A disk drive's head arms swing through 37 degrees, and something soft must end the swing at each side. Two steel posts stand ready for it, each 6 mm in diameter and 6.4 mm long between two flat steel plates.

At the end of its travel the arms' plastic coil frame, 2.4 mm thick and at mid-height, should meet the stop 4.2 mm from the post's axis. The motor can push with 87 N mm, and the contact is 24.5 mm from the pivot. If control is lost the frame arrives at speed.

The stop sits in sealed, warm, dry helium beside the heads, so it may not shed particles or give off vapour. It has to stay in place for five years. We fit two per drive, 4,000,000 a year.

Held against the stop, the arms press with 87 / 24.5 = 3.6 N; a runaway adds its impact. A rubber sleeve takes both, and FKM is chosen because it gives off little vapour and keeps its spring when warm.

A plain ring needs no mould: it is cut from extruded tube. The outside is 8.4 mm, for contact at 4.2 mm. The bore is 5.8 mm on a 6 mm post, a stretch of 3%, so it grips without glue. Stretching swells the outside to about 8.5 mm, so the frame touches some 0.07 mm early and the rubber yields by that much.

At 6.4 mm it fills the whole gap between the plates and can't creep along the post. The free wall is 1.3 mm; how far it gives in a runaway is to be tested.

CAD program (CadQuery, mm):

```python
"""Crash stop. Stretched over its post, and as long as the gap between the yokes."""

import cadquery as cq

MAGNET_T = 1.5
AIR_GAP = 0.5
COIL_T = 2.4
POST_H = 2 * (MAGNET_T + AIR_GAP) + COIL_T
STOP_BORE = 5.8
STOP_D = 8.4

result = (
    cq.Workplane("XY")
    .circle(STOP_D / 2)
    .circle(STOP_BORE / 2)
    .extrude(POST_H)
)
```
